- A coloured band that fills the gap between the lower and upper body round the nose of a pool robot.
- Datum: the top of the lower body's rim is z 0; the nose is y 0.
- Body outline there: 341 mm wide, front corners of radius 86, front bowed by 2°.
- The lower body's rim lies from 1.3 to 5.1 mm inside that outline.
- The upper body's edge lies at z 6. Its gap ends at y 54.3 on both sides, leaning a few degrees.
- The band must stay in place while the upper body is lowered on to it, and afterwards needs no load path of its own.
- Sun, chlorinated water and light knocks.
- Quantity: 30,000 a year.

The band shows and stands in the sun, so it is moulded in ASA, coloured through. Above the rim it is 6 mm high, which fills the gap, so the two bodies hold it from above and below and it needs no screws.

Four hooks, each 14 mm wide, reach over the lower body's rim and hang 3.5 mm down behind it. They hold the band until the upper body is on. The hook's leg starts about 5.3 mm inside the outline, up to 0.2 mm clear of the rim.

The hooks stop the band from moving outward, and its ends meet the upper body's step after about 0.3 mm. But between its ends the band is thin: with the hooks alone, a knock on the nose would bend it inward against little more than friction, and after about 2.5 mm it would slip out from under the upper body's edge. So a lip along its whole underside hangs 3 mm down in front of the rim, from the outline to 1.1 mm inside it. After about 0.2 mm it bears on the rim, which takes the knock.

The outside stands 0.9 mm proud of the body, so a small mismatch between the two large bodies does not show as a step. That widest line is also the mould's parting line, which steps down to the lip's foot at the band's ends. The ends stop at y 54 and lean, so the upper body's stepped edge closes over them from above.

The part in OpenSCAD (millimetres):

```openscad
// Trim. The top of the lower body's rim, z 0 in the brief, is z = 156 here.

$fn = 192;

WALL = 2.5;
DRAFT = 0.6;
WAIST = [170.5, 0, 362, 86, 55, 2];  // half width, front, rear, nose radius, tail radius, bow
SEAM_Z = 156;
TRIM_H = 6;
TRIM_END = 54;
TRIM_HOOKS = [-130, -45, 45, 130];

function polar(r, degrees, about = [0, 0]) = about + r * [cos(degrees), sin(degrees)];

function arc(r, from, to, about, steps) =
    [for (i = [0:steps]) polar(r, from + (to - from) * i / steps, about)];

// A plan with a bowed front and round corners.
function outline(sizes, inset = 0) =
    let (
        half = sizes[0], front = sizes[1], rear = sizes[2],
        nose = sizes[3], tail = sizes[4], bow = sizes[5],
        bow_r = (half - nose) / sin(bow),
        fore = [half - nose, front + nose + (half - nose) * tan(bow / 2)],
        aft = [half - tail, rear - tail],
        steps = ceil($fn / 4),
        bow_steps = ceil($fn / 16),
        middle = [0, front + nose + bow_r],
        right = concat(
            [for (i = [0:bow_steps - 1])
                i == 0 ? [0, front + inset]
                       : polar(bow_r + nose - inset, -90 + bow * i / bow_steps, middle)],
            arc(nose - inset, bow - 90, 0, fore, steps),
            arc(tail - inset, 0, 90, aft, steps)
        )
    )
    concat(right, [for (i = [len(right) - 1:-1:1]) [-right[i][0], right[i][1]]]);

// A straight loft through [z, inset] levels, from the lowest up.
module ruled(sizes, levels) {
    n = len(outline(sizes));
    top = (len(levels) - 1) * n;
    polyhedron(
        points = [for (level = levels) for (p = outline(sizes, level[1])) [p[0], p[1], level[0]]],
        faces = concat(
            [[for (i = [0:n - 1]) i]],
            [for (k = [0:n:top - n]) for (i = [0:n - 1]) [k + i, k + n + i, k + n + (i + 1) % n]],
            [for (k = [0:n:top - n]) for (i = [0:n - 1]) [k + i, k + n + (i + 1) % n, k + (i + 1) % n]],
            [[for (i = [n - 1:-1:0]) top + i]]
        ),
        convexity = 4
    );
}

// An outline drawn from z0 to z1, narrowing on its way.
module plan_prism(sizes, z0, z1, inset = 0, draft = DRAFT) {
    start = [z0, inset];
    end = [z1, inset + abs(z1 - z0) * tan(draft)];
    ruled(sizes, z0 < z1 ? [start, end] : [end, start]);
}

module rim() {
    difference() {
        ruled(WAIST, [
            [SEAM_Z - 3, 0.03],
            [SEAM_Z, 0],
            [SEAM_Z + 1, -0.9],
            [SEAM_Z + TRIM_H - 1.2, -0.8],
            [SEAM_Z + TRIM_H, 0.2]
        ]);
        plan_prism(WAIST, SEAM_Z + TRIM_H + 1, SEAM_Z - 1, WALL);
        plan_prism(WAIST, SEAM_Z - 4, SEAM_Z, 1.1);  // room for the hull's edge, behind a lip that takes knocks
        trim_end();
    }
}

// Everything behind the trim's sloping ends.
module trim_end() {
    z0 = SEAM_Z + TRIM_H + 1;
    z1 = SEAM_Z - 4;
    rotate([90, 0, 90])
        linear_extrude(height = 400, center = true)
            polygon([
                [TRIM_END + (z0 - z1) * tan(3), z1],
                [TRIM_END + 400, z1],
                [TRIM_END + 400, z0],
                [TRIM_END, z0]
            ]);
}

// hooks over the hull's edge
module hooks() {
    intersection() {
        difference() {
            plan_prism(WAIST, SEAM_Z - 3.5, SEAM_Z + 2.2, 1.5);
            plan_prism(WAIST, SEAM_Z - 4, SEAM_Z + 3, 7.2);
            difference() {
                plan_prism(WAIST, SEAM_Z - 4, SEAM_Z, 0);
                plan_prism(WAIST, SEAM_Z - 5, SEAM_Z + 1, 5.25);
            }
        }
        union() {
            for (x = TRIM_HOOKS)
                translate([x - 7, -10, SEAM_Z - 4])
                    cube([14, 50, 7]);
        }
    }
}

union() {
    rim();
    hooks();
}
```
